A two-stage pump in a prosthetic hand needs a spool that sends the low-pressure stage back to suction once the high-pressure stage passes 10 bar, fully by about 12. The bore is 4.6 mm. From its floor, high pressure enters at 1.3 mm through a 2.5 mm way; ring chambers 4 mm tall lie at 9.2 mm (suction) and 14.2 mm (low stage). A spring, 4.2 mm outside and 3 mm inside, presses the spool down from a set screw whose face is at 28.5 mm, and should be 11.5 mm long at rest. A peg on that screw ends at 23.5 mm and must stop the spool after 1.5 mm of lift. Pressure under the spool can reach 45 bar. The seal is an O-ring of 1 mm cord; yearly need 200.

The spool is turned from stainless 303 bar, 4.56 mm across, with 0.02 mm of play all round. At 10 bar the oil lifts it with 16.6 mm2 x 1 MPa = 17 N.

A thin nose, 2 mm across and 2.5 long, rests on the floor and keeps the high-pressure way open. The O-ring above it, at 4.4 mm, parts that pressure from suction.

A waist from 6.6 to 11.6 mm always faces the suction chamber. The land above it, up to 17 mm, covers the low stage's chamber at rest. After about 0.6 mm of lift the waist reaches that chamber and joins the two.

The spring stands on the land's end, round a stem of 2.6 mm. The stem ends at 22 mm, so it meets the peg after 1.5 mm. Oil that creeps into the spring's room would block the spool; a 1.5 mm hole down the stem and a 1 mm cross hole drain it to the waist.

CAD program (CadQuery, mm):

```python
"""Changeover spool."""

import cadquery as cq

SPOOL_D, SPOOL_ROOT = 4.6, 1.47  # all small valve bores take O-rings of 1 mm cord, stretched 5 % and squeezed 17 % where they slide
CHANGEOVER_LENGTH = 17


def groove(r_top, r_root, z, width):
    """Four profile points of an O-ring groove, going up."""
    return [(r_top, z - width / 2), (r_root, z - width / 2), (r_root, z + width / 2), (r_top, z + width / 2)]


r, top = SPOOL_D / 2 - 0.02, CHANGEOVER_LENGTH
spool = (
    cq.Workplane("XZ")
    .polyline([
        (0, 0), (1, 0), (1, 2.5), (r - 0.3, 2.5), (r, 3),
        *groove(r, SPOOL_ROOT, 4.4, 1.3),
        *groove(r, 1.5, 9.1, 5),
        (r, top), (1.3, top), (1.3, top + 5), (0.75, top + 5), (0.75, 8.7), (0, 8.25),
    ])
    .close()
    .revolve(360, (0, 0), (0, 1))
)
drain = cq.Workplane("XZ", origin=(0, 0, 9.3)).circle(0.5).extrude(3, both=True)
spool = spool.cut(drain)  # drains the spring's room

result = spool
```
